Ten joints of a humanoid robot, among them knees and elbows, turn on the same pin: 100 a year. The pin joins a forked link to a motor unit that sits between the fork's cheeks.

Along the pin, from the outer face of the joint's gear wheel:
- 0 to 9 mm: steel wheel, bore 8.02 mm, fixed to the first cheek
- 9 to 16 and 39 to 46 mm: 608 ball bearings, bore 8 mm, with a loose sleeve of 8.5 mm bore between them
- 46.4 to 52 mm: second cheek, printed plastic, bore 8.05 mm; then a 9.5 mm pocket, open to the outside

Before 0, a captive steel washer of 4.3 mm bore lies against the wheel, with an M4 lock nut behind it.

The gear teeth push with about 1,000 N at stall, centred at 4 mm. The pin goes in last, from the pocket's side, and must not work loose.

Only the pocket's side is open at assembly, so the pin has to slide in from there and be held from there. I make it a plain hollow axle, 8 mm outside and 51.5 mm long, with a 4.5 mm bore. A long M4 screw runs through it into the lock nut and pulls it against the washer. The mouth is countersunk to 7 mm for the screw's head.

The worst bending is at the first bearing: 1,000 N at 8.5 mm is 8.5 N m. The hollow section has a modulus of 45 mm³, so the stress is about 190 MPa. That is easy for hardened 42CrMo4, and a thicker pin isn't needed.

The outside is ground to 8 js5, a light press in the bearings, so the rings don't creep on it. The leading end has a 0.5 mm chamfer that finds its way through the loose sleeve. Thick-walled tube as stock saves most of the deep drilling; it is faced, drilled, hardened and then ground.

The part in CadQuery (millimetres):

```python
"""Hinge axle. z = 0 is the countersunk mouth, on the pocket's side; the wheel's outer face, 0 mm in the brief, is at z = 51.5."""

import cadquery as cq

LEAD_IN = 0.5
M4_CLEAR = 4.5
AXLE_D = 8
AXLE_L = 51.5
AXLE_SINK = 7

# js5, a light press in the bearings
axle = cq.Workplane("XY").circle(AXLE_D / 2).extrude(AXLE_L).faces(">Z").edges().chamfer(LEAD_IN)

# countersunk at 90 degrees to the diameter AXLE_SINK
result = (
    axle.faces("<Z")
    .workplane(origin=(0, 0, 0))
    .cskHole(M4_CLEAR, AXLE_SINK, 90)
)
```
